- What it does: carries water at 3,000 bar across a robot's shoulder joint while the arm swings, without a sliding seal.
- Motion: from 100° back to 160° forward of upright, all day. Leaning forward winds the line up.
- Fixed port: 80 mm behind the joint's axis and 67 mm below it, opening upward.
- Moving port: 108 mm nearer the arm, measured along the axis. It lies 80 mm behind the arm's centre line and 157 mm up the arm, and opens toward the joint.
- Both are 1/4 in cone-and-thread ports. Their glands grip the first 32 mm of straight tube.
- A post stands 91 mm behind the axis, beside the fixed port.
- Show the part fitted, with the arm 74° forward.
- Replaced when worn; 300 a year for new machines.

A long coil turns the joint's swing into slight bending. I wind it to be slack at 30°, the middle of the travel, so it never bends by more than 130° either way.

The radius is 80 mm, so both legs run straight into their ports. The tube is cold-drawn 316, 6.35 mm outside with a 2.1 mm wall. Ten turns and 74°, as fitted, make a coiled length of 5,130 mm, and the stress at each end of travel is 193,000 × 3.175 × 2.27 / 5,130 ≈ 270 MPa. I assume a fatigue limit near 320. Eight turns would reach 340, so ten it is; a life test must confirm it.

Spread over 108 mm, the turns lie 10.6 mm apart and leave 4 mm between tubes. Fully unwound, the radius is about 4 mm larger than as fitted, which still clears the post by nearly 4.

Fitted at 74° forward, the coil has ten turns and 74°. It is wound cold on a mandrel, so that it springs back to its slack shape of ten turns and 30° at a radius of 81 mm, and both ends are coned to 59° and threaded.

CAD program (build123d, mm):

```python
"""J2 coil, as fitted. Its legs lie square to the axis, as they leave the coiler.

X points forward and Z up. The joint's axis runs along Y, through X = 150 and Z = 525, and the arm lies toward -Y.
"""

import math
from collections import namedtuple
from itertools import pairwise
from build123d import *

PEDESTAL_H = 620
SHOULDER_X, SHOULDER_Z = 150, 525
POSE = {"J1": -75, "J2": 74, "J3": -47, "J4": -1, "J5": 68, "J6": 42}
BASE = Pos(0, 0, PEDESTAL_H)
TURRET = BASE * Rot(0, 0, POSE["J1"])
UPPER = TURRET * Pos(SHOULDER_X, 0, SHOULDER_Z) * Rot(0, POSE["J2"], 0)
X, Y, Z = Vector(1, 0, 0), Vector(0, 1, 0), Vector(0, 0, 1)


def site(at, out, toward=None):
    """The plane of a face at a point, looking out of the metal."""
    return Plane(Vector(at), x_dir=toward or (Y if abs(out.X) > 0.9 else X), z_dir=out)


def seat(at, out, toward=None):
    return Location(site(at, out, toward))


def outline(points, radius=0, plane=Plane.XY):
    """A polygon with round corners; a point's third number is its own radius."""
    clockwise = sum(a[0] * b[1] - a[1] * b[0] for a, b in pairwise([*points, points[0]])) < 0
    with BuildSketch(plane) as sketch:
        Polygon(*(p[:2] for p in points[::-1 if clockwise else 1]), align=None)
        for p in points:
            if r := p[2] if len(p) > 2 else radius:
                fillet(sketch.vertices().sort_by_distance((*p[:2], 0))[0], r)
    return sketch.sketch


def spun(points, at=(0, 0, 0), out=Z):
    """A round body from points (radius, height, corner radius) about an axis."""
    return seat(at, out) * Solid.revolve(outline(points, plane=Plane.XZ).face(), 360, Axis.Z)


def on_j2(y):
    return Vector(SHOULDER_X, y, SHOULDER_Z)


STANDOFF_Z = (165, 500)
COUPLING_SEAT = 8
Tubing = namedtuple("Tubing", "size d wall tip pitch thread bend gland", defaults=[0, None])
Gland = namedtuple("Gland", "d flats port head grip")
MAIN_TUBING = Tubing("1/4", 6.35, 2.1, 3.2, 0.907, 14, 35, Gland(14.3, 15.9, 11, 21, 32))
CONE_ANGLE = 59
Coil = namedtuple("Coil", "lead plane r sweep rise tail tubing", defaults=[MAIN_TUBING])


def inlet(place, before=0):
    return (place * Pos(-COUPLING_SEAT - before, 0, 0)).position


def outlet(place, beyond=0):
    return (place * Pos(COUPLING_SEAT + beyond, 0, 0)).position


def seen_from(frame, other, point):
    """A point of the next link, in this link's frame."""
    return (frame.inverse() * other * Pos(point)).position


def bent_path(points, radius):
    edges, last = [], points[0]
    for a, b, c in zip(points, points[1:], points[2:]):
        back, on = (a - b).normalized(), (c - b).normalized()
        half = math.radians(back.get_angle(on)) / 2
        setback, crown = radius / math.tan(half), b + (back + on).normalized() * (radius / math.sin(half) - radius)
        if last != b + back * setback:
            edges.append(Edge.make_line(last, b + back * setback))
        edges.append(Edge.make_three_point_arc(b + back * setback, crown, b + on * setback))
        last = b + on * setback
    return Wire([*edges, Edge.make_line(last, points[-1])])


def tube_section(tubing, at, along):
    with BuildSketch(Plane(at, z_dir=along)) as section:
        Circle(tubing.d / 2)
        Circle(tubing.d / 2 - tubing.wall, mode=Mode.SUBTRACT)
    return section.sketch


def on_cone(tubing, r, angle=CONE_ANGLE):
    """How far from its tip a cone has that radius."""
    return (r - tubing.tip / 2) / math.tan(math.radians(angle / 2))


def make_tube(points, tubing=MAIN_TUBING, coned=(0, -1)):
    over = tubing.d / 2 + 1
    waste = [(tubing.tip / 2, 0), (tubing.tip / 2, -1), (over, -1), (over, on_cone(tubing, over))]
    with BuildPart() as tube:
        sweep(tube_section(tubing, points[0], points[1] - points[0]), bent_path(points, tubing.bend))
        add([Plane(points[k], z_dir=points[-2 if k else 1] - points[k]) * spun(waste) for k in coned], mode=Mode.SUBTRACT)
    return tube.part


def coil_ends(coil):
    turn = math.radians(coil.sweep)
    return coil.plane.from_local_coords((coil.r, 0, 0)), coil.plane.from_local_coords((coil.r * math.cos(turn), coil.r * math.sin(turn), coil.rise))


ARM_COIL_R, ARM_LINE_Y = 80, 305
POST_Y = 430
MAST_COUPLING = seat((SHOULDER_X - ARM_COIL_R, POST_Y - 17, SHOULDER_Z - 75), X, Z)
ARM_COUPLINGS = [seat((-ARM_COIL_R, ARM_LINE_Y, z), -X, Z) for z in STANDOFF_Z]
J2_COIL = Coil([outlet(MAST_COUPLING)], site(on_j2(MAST_COUPLING.position.Y), Y, -X), ARM_COIL_R, 10 * 360 + POSE["J2"], ARM_LINE_Y - MAST_COUPLING.position.Y,
               [seen_from(TURRET, UPPER, inlet(ARM_COUPLINGS[0]))])
coil = J2_COIL

start, end = coil_ends(coil)
count = math.ceil(coil.sweep / 180)
angle, rise = coil.sweep / count, coil.rise / count
with BuildPart() as half_turn:
    sweep(tube_section(coil.tubing, (coil.r, 0, 0), Y), Edge.make_helix(abs(rise) * 360 / angle, abs(rise), coil.r, lefthand=rise < 0).rotate(Axis.X, 180 * (rise < 0)), is_frenet=True)
turns = [coil.plane * Pos(0, 0, rise * k) * Rot(0, 0, angle * k) * half_turn.part for k in range(count)]
lead, tail = make_tube([*coil.lead, start], coil.tubing, [0]), make_tube([end, *coil.tail], coil.tubing, [-1])
mouths = [leg.faces().filter_by(GeomType.PLANE).sort_by_distance(tip)[0] for leg, tip in ((lead, coil.lead[0]), (tail, coil.tail[-1]))]
with BuildPart() as tube:
    add(Solid(Shell([*mouths, *(face for run in (lead, *turns, tail) for face in run.faces().filter_by(GeomType.PLANE, reverse=True))])))

result = tube.part
```
